The base carries a palletizing robot's swinging arm on its pedestal and lets the cables in. Heights count from the pedestal's top, x rearward from the swing axis.

- Pedestal: 455 square; M20 threads at (±198, ±180) and (±115, ±200); 12 mm dowels at (−200, ±125).
- Swing disc: face at 184, spigot 288 × 6, twelve M12 screws on a 320 circle, 12 mm dowel at (0, 160). More screws and a cable sleeve reach the disc from below.
- Stop block: seat at 168; M10 screws at (167, ±121), (234, ±121), (234, ±85); 16 mm dowels at (167, ±100). A crash pushes it along y with about 120 kN.
- Connector plate: 288 × 196, upright at x = 375, centred at 110; M6 screws at y = ±134, heights 30, 110 and 190.
- Setting pin: 8 mm, comes down from the arm at (255, 0) into a face at 239 and fixes the swing's zero.
- Breather: M16, from above at (300, −100).
- Inside, thirteen leads make one slack turn. Their bracket hangs on a wall at x = 252 by M6 screws at y = −2 and 34, height 160; an M6 earth screw sits beside it at y = −40.
- The arm tilts it with 9,800 N m.
- 400 a year.

A drum, feet, a neck and a cable box in one hollow piece suit a sand casting, and 400 a year pay for the pattern. Cast iron is poured upright on one core, then milled from below, above and the rear.

The drum is open underneath, 320 across, for the leads' turn and for a hand with a wrench. Near its top the room narrows, leaving a ring from 144 to 176 mm radius, so the M12 threads at 160 have 16 mm of iron on each side to their centres.

If only the outer M20 bolts bore a tilt straight forward, the rear two would each be pulled with 9,800 ÷ (2 × 0.396) = 12.4 kN. The foot is 31 thick, and four diagonal ribs tie it to the drum.

The neck under the stop block has a roof 30 thick, since the crash load also presses down there. The box's walls are mostly 12 mm or more, with a milled rear face. Outer walls have at least 1.2° of draft.

The model, in build123d:

```python
"""Base."""

import math
from functools import cache
from typing import NamedTuple
from build123d import *

class Holes(NamedTuple):
    """Round cuts that run into a face: drill, tap, tap through, ream, pocket, or seat (to size, with a lead-in). A "face" or "groove" clears depth above it."""
    face: Plane
    spots: list
    d: float
    depth: float
    kind: str = "drill"
    cored: float = 0  # the opening that is there before the cut
    pitch: float = 0  # of a thread that isn't metric coarse


class Flats(NamedTuple):
    """Rectangles with round corners, milled down to a face from depth above it."""
    face: Plane
    spots: list
    w: float
    h: float
    depth: float
    r: float = 25


class Dowels(NamedTuple):
    """ISO 8734, twice as long as thick."""
    d: float
    spots: list


def up(z, x=0, y=0):
    return Plane((x, y, z), (1, 0, 0), (0, 0, 1))


def down(z, x=0, y=0):
    return Plane((x, y, z), (1, 0, 0), (0, 0, -1))


def rear(x, y=0, z=0):
    return Plane((x, y, z), (0, 1, 0), (1, 0, 0))


def polar(r, angle):
    return (r * math.cos(math.radians(angle)), r * math.sin(math.radians(angle)))


def ring(d, count, first=None):
    """A bolt circle; it straddles the x axis unless first is given."""
    return [polar(d / 2, (180 / count if first is None else first) + 360 * k / count) for k in range(count)]


def grid(xs, ys):
    return [(x, y) for x in xs for y in ys]


def corners(x, y):
    return grid((-x, x), (-y, y))


def oblong(x0, x1, y0, y1, r=0):
    return [(x0, y0, r), (x1, y0, r), (x1, y1, r), (x0, y1, r)]


def driven(face, dowels, through=0):
    """The holes that dowels are driven into."""
    return Holes(face, dowels.spots, dowels.d - DOWEL_FIT, through or dowels.d + 1, "ream")


def mirrored(half):
    """An outline from its half on one side of the first axis."""
    return half + [(p[0], -p[1], *p[2:]) for p in half[::-1] if p[1]]


PITCH = {3: 0.5, 4: 0.7, 5: 0.8, 6: 1, 8: 1.25, 10: 1.5, 12: 1.75, 16: 2, 20: 2.5}  # ISO 261
CLEAR = {3: 3.4, 4: 4.5, 5: 5.5, 6: 6.6, 8: 9, 10: 11, 12: 13.5, 16: 20, 20: 22}  # ISO 273, but wider for M16
MID = [(0, 0)]
DOWEL_FIT = 0.02  # a dowel's hole is reamed so much under where it is driven in, and over where it slides
LEAD = 0.5  # lead-in chamfers
STOCK = 3  # on the machined faces of castings
DRAFT = 1.2
ZERO_PIN = 8
BASE_BOLTS = corners(198, 180) + corners(115, 200)
BASE_DOWELS = grid([-200], (-125, 125))
BASE_PARTING, BASE_FOOT, BASE_TOP = 12, 31, 184
BOLT_SEAT = 29
BASE_PLAN = mirrored([(-208, 60, 60), (-223, 100, 40), (-223, 223, 36), (-88, 223, 40), (-55, 208, 60), (55, 208, 60), (88, 223, 40), (223, 223, 36)])
DRUM = [(0, 20), (192, 20), (192, BASE_FOOT - 1), (182, BASE_FOOT + 2, 6), (176, BASE_TOP + STOCK), (0, BASE_TOP + STOCK)]
DRUM_ROOM = [(0, -10), (160, -10), (168, 40, 10), (164, 130, 10), (141, 148, 6), (141, 195), (0, 195)]
BASE_RIB = (170, 228, 204, 172, 18)  # root, foot, top, height, thickness
NECK_W, NECK_TOP = 280, 170
BOX_X, BOX_END, BOX_W, BOX_LOW, BOX_TOP = 236, 375, 304, 7, 213
BOX_WALL, BOX_ROOM = 12, (244, 34, 186)  # the opening's width, floor and ceiling
NECK_ROOM = (216, 36, 138)
DISC_SCREWS = ring(320, 12)
PLATE_Z = 110
PLATE_SCREWS = grid((-134, 134), (-80, 0, 80))
DISC_DOWELS = Dowels(12, [(0, 160)])
STOP_SEAT, STOP_ENDS, STOP_FOOT_X = NECK_TOP - 2, (-121, 121), 167  # the stop block is fastened on both sides of its slideway
STOP_FOOT_SCREWS, STOP_BACK_SCREWS = grid([STOP_FOOT_X], STOP_ENDS), grid([234], (*STOP_ENDS, -85, 85))
STOP_SCREWS, STOP_DOWELS = STOP_FOOT_SCREWS + STOP_BACK_SCREWS, Dowels(16, grid([STOP_FOOT_X], (-100, 100)))
BOX_STEP, BOX_STEP_TOP, SWING_ZERO = oblong(241, 292, -50, 50, 6), 239, [(255, 0)]
BOX_PLUG, BOX_THREADS = (300, -100), grid([360], (-138, -46, 46, 138))
EARTH_FACE, LOOM_FACE = rear(BOX_X + 16, -40, 160), rear(BOX_X + 16, 0, 160)
LOOM_SCREWS = grid((-2, 34), [0])
BASE_CUTS = {
    "mounting face": Flats(down(0), MID, 470, 470, STOCK + 1),
    "top face": Holes(up(BASE_TOP), MID, 366, STOCK + 1, "face", 276),
    "register": Holes(up(BASE_TOP), MID, 288, 8, "seat", 280),
    "disc screws": Holes(up(BASE_TOP), DISC_SCREWS, 12, 22, "tap"),
    "bolt seats": Holes(up(BOLT_SEAT), BASE_BOLTS, 40, STOCK, "face", 20),
    "bolt holes": Holes(up(BASE_FOOT), BASE_BOLTS, CLEAR[20], BASE_FOOT),
    "dowel holes": Holes(down(0), BASE_DOWELS, 12 + DOWEL_FIT, BASE_FOOT, "ream"),
    "disc dowel": driven(up(BASE_TOP), DISC_DOWELS),
    "stop seat": Flats(up(STOP_SEAT, 208), MID, 60, NECK_W + 10, STOCK, 8),
    "seats for the stop's feet": Flats(up(STOP_SEAT, 175), grid([0], (-121, 121)), 50, 58, STOCK, 8),
    **{f"seat for the stop's {name} flank": Flats(up(STOP_SEAT).rotated((0, 0, side * 29)), [(190, -side * 14)], 24, 70, STOCK, 8) for name, side in (("near", -1), ("far", 1))},
    "room for the stop's front": Flats(up(STOP_SEAT, 183), MID, 20, 140, BASE_TOP + STOCK - STOP_SEAT, 8),
    "room for the stop's back": Flats(up(STOP_SEAT, 233.5), grid([0], (-104, 104)), 20, 80, BOX_TOP + 1 - STOP_SEAT, 9),
    "stop screws": Holes(up(STOP_SEAT), STOP_SCREWS, 10, 22, "tap"),
    "stop dowels": driven(up(STOP_SEAT), STOP_DOWELS),
    "zero hole": Holes(up(BOX_STEP_TOP), SWING_ZERO, ZERO_PIN, 14, "ream"),
    "breather seat": Holes(up(BOX_TOP - 1), [BOX_PLUG], 54, 2, "face"),
    "breather": Holes(up(BOX_TOP - 1), [BOX_PLUG], 16, BOX_WALL - 1, "tap through"),
    "accessory threads": Holes(up(BOX_TOP), BOX_THREADS, 6, 10, "tap"),
    "loom bracket screws": Holes(LOOM_FACE, LOOM_SCREWS, 6, 13, "tap"),
    "earth thread": Holes(EARTH_FACE, MID, 6, 13, "tap"),
    "plate face": Flats(rear(BOX_END, 0, PLATE_Z), MID, 340, 240, 8),
    "plate screws": Holes(rear(BOX_END, 0, PLATE_Z), PLATE_SCREWS, 6, 15, "tap"),
}


def outline(points, plane=Plane.XY):
    """A sketch through corners (u, v) or (u, v, radius)."""
    edges, ends = [], []
    if sum(a[0] * b[1] - a[1] * b[0] for a, b in zip(points, points[1:] + points[:1])) < 0:
        points = points[::-1]
    for k, corner in enumerate(points):
        before, here, after = (Vector(*p[:2]) for p in (points[k - 1], corner, points[(k + 1) % len(points)]))
        a, b, r = (before - here).normalized(), (after - here).normalized(), sum(corner[2:])
        half = math.radians(a.get_angle(b)) / 2
        ends.append((here + a * (r / math.tan(half)), here + b * (r / math.tan(half))))
        edges.append([Edge.make_three_point_arc(ends[k][0], here + (a + b).normalized() * (r / math.sin(half) - r), ends[k][1])] if r else [])
    for k, (_, end) in enumerate(ends):
        edges[k].append(Edge.make_line(end, ends[(k + 1) % len(ends)][0]))
    return plane * Face(Wire(sum(edges, [])))


def spun(profile, plane=Plane.XY):
    """A profile (radius, height) revolved about the plane's normal."""
    return plane * Solid.revolve(outline(profile, Plane.XZ), 360, Axis.Z)


def rod(d, z0, z1, plane=Plane.XY):
    return Solid.make_cylinder(d / 2, z1 - z0, plane.offset(z0))


def drafted(sketch, back, ahead, draft=DRAFT):
    """A sketch on the parting, drawn out to both sides with draft."""
    with BuildPart() as prism:
        extrude(sketch, ahead, taper=draft)
        extrude(-sketch, back, taper=draft)
    return prism.part


def tap_drill(cut):
    """A thread's core diameter, and how deep that is drilled."""
    pitch = cut.pitch or PITCH[cut.d]
    return {8: 6.8, 12: 10.2}.get(cut.d, round(cut.d - pitch, 1)), cut.depth + 2 * pitch * (cut.kind == "tap")


def cutter(cut):
    """The room that one cut leaves, with its face on z = 0."""
    if isinstance(cut, Flats):
        return Solid.extrude(outline(oblong(-cut.w / 2, cut.w / 2, -cut.h / 2, cut.h / 2, cut.r)), (0, 0, cut.depth))
    r = cut.d / 2
    if cut.kind == "seat":
        return spun([(0, -cut.depth), (r, -cut.depth), (r, -LEAD), (r + LEAD, 0), (0, 0)])
    if cut.kind == "tap":
        core, deep = tap_drill(cut)
        return spun([(0, -deep), (core / 2, -deep), (core / 2, -cut.depth), (r, -cut.depth), (r, 0), (0, 0)])
    return rod(cut.d, 0, cut.depth) if cut.kind in ("face", "groove") else rod(cut.d, -cut.depth, 0)


def on(face, spots=MID, lift=0):
    """Places on a plane or in a frame."""
    frame = face.location if isinstance(face, Plane) else face
    return [frame * Pos(u, v, lift) for u, v in spots]


def machine(*cuts):
    """Takes the cuts out of the piece that is being built."""
    add([place * room for cut in cuts for room in [cutter(cut)] for place in on(cut.face, cut.spots)], mode=Mode.SUBTRACT)


@cache
def base_skin():
    root, foot, top, high, t = BASE_RIB
    parting = up(BASE_PARTING)
    with BuildPart() as box:
        add(drafted(outline(oblong(BOX_X, BOX_END + 6, -BOX_W / 2, BOX_W / 2, 6), parting), BASE_PARTING - BOX_LOW, BOX_TOP - BASE_PARTING))
        chamfer(box.faces().sort_by(Axis.Z)[-1].edges(), 1.5)
    with BuildPart() as neck:
        extrude(outline(oblong(100, BOX_X + 20, -NECK_W / 2, NECK_W / 2), parting), NECK_TOP - BASE_PARTING, taper=DRAFT)
        fillet(neck.faces().sort_by(Axis.Z)[-1].edges().filter_by(Axis.X), 10)
    with BuildPart() as rib:
        loft([outline(oblong(root, foot, -t / 2 - 3, t / 2 + 3, 8), up(BASE_FOOT - 2)), outline(oblong(root, top, -t / 2 + 1, t / 2 - 1, 6), up(high))])
    with BuildPart() as skin:
        add(drafted(outline(BASE_PLAN, parting), BASE_PARTING + STOCK, BASE_FOOT - BASE_PARTING))
        fillet(skin.faces().sort_by(Axis.Z)[-1].edges(), 2.5)
        add([spun(DRUM), neck.part, box.part])
        extrude(outline(BOX_STEP, up(BOX_TOP - 4)), BOX_STEP_TOP - BOX_TOP + 4, taper=DRAFT)
        with PolarLocations(0, 4, 45):
            add(rib.part)
    return skin.part


@cache
def base_room():
    with BuildPart() as room:
        add(spun(DRUM_ROOM))
        for (w, low, high), x0, x1 in ((NECK_ROOM, 100, BOX_X + 20), (BOX_ROOM, BOX_X + 16, BOX_END + 12)):
            extrude(outline(oblong(-w / 2, w / 2, low, high, 12), rear(x0)), x1 - x0)
        extrude(outline(oblong(16 - BOX_W / 2, BOX_W / 2 - 16, BOX_LOW + BOX_WALL, BOX_TOP - BOX_WALL, 12), rear(BOX_X + 16)), BOX_END - BOX_X - 40)
    return room.part


with BuildPart() as base:
    add(base_skin())
    add(base_room(), mode=Mode.SUBTRACT)
    machine(*BASE_CUTS.values())

result = base.part
```
